Each end of the landing skids needs something soft to stand on. The skid is a thin carbon tube, 16 mm outside and 14 mm inside, lying level with a plain sawn end. A metal fitting halfway along the skid reaches 10 mm below the tube's axis and mustn't touch flat ground.

Worst case is the aircraft coming down on one corner with 75 N. It lands on tarmac, gravel and wet grass between -10 and 35 C, and stands in the sun. The piece must stay on by itself, yet the depot should be able to change it by hand. Four per aircraft makes 400 a year.

Grip, softness and sunlight call for EPDM rubber. It is moulded between two halves round a core pin, which forms the blind bore.

The foot is a cap, so it also covers the tube's sawn edge. Its bore is 15.7 mm on a 16 mm tube. That stretch of 2 % over 22 mm of length holds it without glue, and it still pulls off by hand. The mouth opens to 17 mm to start it on the tube.

The body is 24 mm across, about 4 mm of wall. Two ribs, each 6 mm wide and 27 mm across, meet the ground. They hold the tube's axis 13.5 mm up, so the metal fitting clears flat ground by 3.5 mm. The ribs have sloping, rounded edges. The closed end is 4 mm thick and takes knocks against the tube's edge.

CAD program (build123d, mm):

```python
"""Foot. It stands on its closed end at z = 0; the skid's axis, level in use, runs along z here."""

from build123d import *

SKID_D = 16
FOOT_D, FOOT_RIB_D, FOOT_L, FOOT_END, FOOT_RIBS = 24, 27, 27, 4, ((9, 15), (17, 23))


def outline(corners, plane=Plane.XY):
    """A sketch through corners (x, y) or (x, y, radius)."""
    with BuildSketch(plane) as sketch:
        with BuildLine():
            Polyline([c[:2] for c in corners], close=True)
        make_face()
        for x, y, r in (c for c in corners if len(c) > 2):
            fillet(sketch.vertices().sort_by_distance((x, y, 0))[0], r)
    return sketch.sketch


def spin(profile, axis=Axis.Z, mode=Mode.ADD):
    """Revolves a profile of (radius, place along the axis)."""
    revolve(outline(profile, Plane(axis.position, x_dir=Plane(axis.position, z_dir=axis.direction).x_dir,
                                   z_dir=Plane(axis.position, z_dir=axis.direction).x_dir.cross(axis.direction))), axis, mode=mode)


def foot_outside():
    ribs = [p for z0, z1 in FOOT_RIBS for p in ((FOOT_D / 2, z0), (FOOT_RIB_D / 2, z0 + 0.6, 0.8), (FOOT_RIB_D / 2, z1 - 0.6, 0.8), (FOOT_D / 2, z1))]
    return [(0, 0), (FOOT_D / 2, 0, 2), *ribs, (FOOT_D / 2 - 1, FOOT_L)]


with BuildPart() as foot:
    spin([*foot_outside(), (SKID_D / 2 + 0.5, FOOT_L), (SKID_D / 2 - 0.15, FOOT_L - 1), (SKID_D / 2 - 0.15, FOOT_END), (0, FOOT_END)])

result = foot.part
```
